Five concentric copper cones shade the inlet of a cryopump, and this carrier holds them and takes their heat to the 80 K shield around them, which has a 272 mm bore. Four lugs on the shield wall, 14 mm wide with M4 threads at 128 mm radius, face the inlet from 12.2 mm above the inlet face; each takes a 0.2 mm indium washer of 10 mm diameter, and their places vary a little because the wall is spun. The cones stand on the carrier's far side on a flat centre 14.7 mm across and flat feet that start at radii of 23, 44, 65 and 86 mm, each 5.4 mm wide; frosted black they take in 16.5 W, gas must still pass, the 6 mm stack of screw head and washers must stay behind the inlet face, and 300 are wanted yearly.

Heat has to leave through four lugs while the carrier blocks little gas, which gives a plain cross. It is laser cut from 3 mm OFHC copper sheet: the cones and the indium washers meet it in one plane, so it needs no bends and no tooling.

The arms are 12 mm wide, enough to cover the 10 mm indium washers, and shade 63 of the shield's 581 cm². Each carries 16.5 / 4 = 4.1 W. Over the 30 mm from the outermost foot to the lug that costs 4.1 × 0.030 / (500 × 0.000036) = 7 K, taking 500 W/m·K for cold copper. Stainless steel conducts far too little for this.

With 3 mm of thickness the screw heads end 3 mm behind the inlet face. The cross measures 268 mm from tip to tip, so it enters the shield with 2 mm to spare at each end. Its holes are 5.5 mm for M4 screws, which lets them reach lugs that sit up to 0.75 mm out of place.

The part in CadQuery (millimetres):

```python
"""Louver cross; z = 0 is its inlet side, 9 mm above the inlet face, and the cones stand on top."""

import cadquery as cq

CLEAR = {4: 4.5, 5: 5.5, 6: 6.6, 8: 9}
CROSS_L = 268
CROSS_W = 12
CROSS_T = 3
LUG_R = 128

cross = (
    cq.Workplane("XY")
    .box(CROSS_L, CROSS_W, CROSS_T, centered=(True, True, False))
    .union(
        cq.Workplane("XY").box(CROSS_W, CROSS_L, CROSS_T, centered=(True, True, False))
    )
    .edges("|Z")
    .fillet(3)
    .faces(">Z")
    .workplane(origin=(0, 0, CROSS_T))
    .polarArray(LUG_R, 0, 360, 4)
    .hole(CLEAR[5])  # wide, for lugs on a spun wall
)

result = cross
```
